Each wheel of a small tracked robot runs on two equal discs, with the track's guide horns passing between them. Design the disc. Radii are from the wheel's axis.

- The axle is 23 mm above the floor, and the track is 5 mm thick under the wheel.
- The hub has a 10.95 mm spigot, 2 mm long, for each disc, and a 13 mm barrel between them.
- Three M3 hexagon standoffs, 4.6 mm across flats, draw the pair together; the screw heads are 5.5 mm across.
- The horns stand 3.4 mm inward from the track's running face.
- Where the disc runs, each link has a window 4 mm long.
- Load: 43 N on each disc when a track jams.
- Twelve per robot, 12,000 a year, used indoors.

The axle height less the track leaves a radius of 18 mm, so the disc is 36 mm across. It is a flat part, and laser-cut 2 mm 5052-H32 needs no mould. The bore is reamed to 11 mm, because the hub's spigot centres the disc and the laser's edge is too rough for 0.05 mm play.

The standoffs sit on an 11.5 mm radius. Their corners then reach 14.2 mm at most, while the horns come in to 14.6 mm. Half a millimetre further out they could touch.

Between the three 3.4 mm screw holes are three 7 mm lightening holes, which leave 2.5 mm to the bore and 3 mm to the rim. Crossing a link's 4 mm window, a wheel of this radius sinks only 2² / 36 = 0.11 mm, so the rim can be as narrow as the sheet.

The model, in build123d:

```python
"""Wheel disc."""

from build123d import *

SHEET = 2
M3_CLEAR = 3.4
WHEEL_D = 36
WHEEL_BOLT_R, WHEEL_WINDOW_D = 11.5, 7
DISC_BORE = 11


def wheel_disc_sketch():
    with BuildSketch() as disc:
        Circle(WHEEL_D / 2)
        with PolarLocations(WHEEL_BOLT_R, 3):
            Circle(M3_CLEAR / 2, mode=Mode.SUBTRACT)
        with PolarLocations(WHEEL_BOLT_R, 3, start_angle=60):
            Circle(WHEEL_WINDOW_D / 2, mode=Mode.SUBTRACT)
    return disc.sketch


with BuildPart() as disc:
    extrude(wheel_disc_sketch(), amount=SHEET, dir=(0, 0, 1))
    Hole(DISC_BORE / 2)

result = disc.part
```
